Each hinge in a small robot's track needs a pin that holds itself in, yet lets a user open the track. Depths are from the track's inner edge, where the pin enters.
- Track width 45 mm.
- Counterbore 2 mm across and 0.5 mm deep.
- The first link's bore is 1.25 ±0.035 mm and must hold the pin fast. It is unbroken from 0.5 to 4.3 mm.
- Four fingers of the next link turn on the pin in 1.4 mm bores, the last ending at 39 mm.
- Neither end may stand out of the track.
- It comes out when pushed from the far end with a thin punch.
- Pull across the hinge 9.3 N.
- The bores may be slightly out of line when it goes in.
- 1,840,000 a year.

Nearly two million a year, each a short wire with a head, is work for a nail-making machine. The pin is headed from 1.2 mm stainless wire, which runs bare in the bores with no plating to wear off.

A head of 1.8 x 0.4 mm stops on the counterbore's floor and lies 0.1 mm below the edge. Under it 3 mm of knurl measures 1.35 mm over the crests. In the 1.25 mm bore that is tight by 0.065 to 0.135 mm, and it ends before the first finger. The plain shank beyond it leaves the fingers 0.2 mm of play.

At 44 mm long the pin passes all four fingers and stops 0.9 mm inside the far edge, where a punch can find it. Its last 1.5 mm tapers to 0.4 mm, which finds each bore and draws it into line. Tumbling removes burrs.

The part in build123d (millimetres):

```python
"""Track pin."""

from build123d import *

PIN_D, PIN_LENGTH, PIN_POINT = 1.2, 44, 1.5  # the long point finds each bore and draws it into line
PIN_HEAD_D = 1.8
PIN_HEAD = 0.4
KNURL_D, KNURL_LENGTH = 1.35, 3  # over the crests, under the head; drawn plain


def outline(points, plane=Plane.XZ):
    """A closed polygon on a plane; on XZ it is the half section of a round piece."""
    with BuildSketch(plane) as sketch:
        with BuildLine():
            Polyline(*points, close=True)
        make_face()
    return sketch.sketch


def track_pin_profile():
    """As (r, z), from the head to the point that goes in first."""
    r, head, knurl, knurl_end = PIN_D / 2, PIN_HEAD_D / 2, KNURL_D / 2, PIN_HEAD + KNURL_LENGTH
    return [(0, 0), (head - 0.1, 0), (head, 0.1), (head, PIN_HEAD), (knurl, PIN_HEAD), (knurl, knurl_end), (r, knurl_end + 0.2),
            (r, PIN_LENGTH - PIN_POINT), (0.2, PIN_LENGTH), (0, PIN_LENGTH)]


with BuildPart() as pin:
    revolve(outline(track_pin_profile()), Axis.Z)

result = pin.part
```
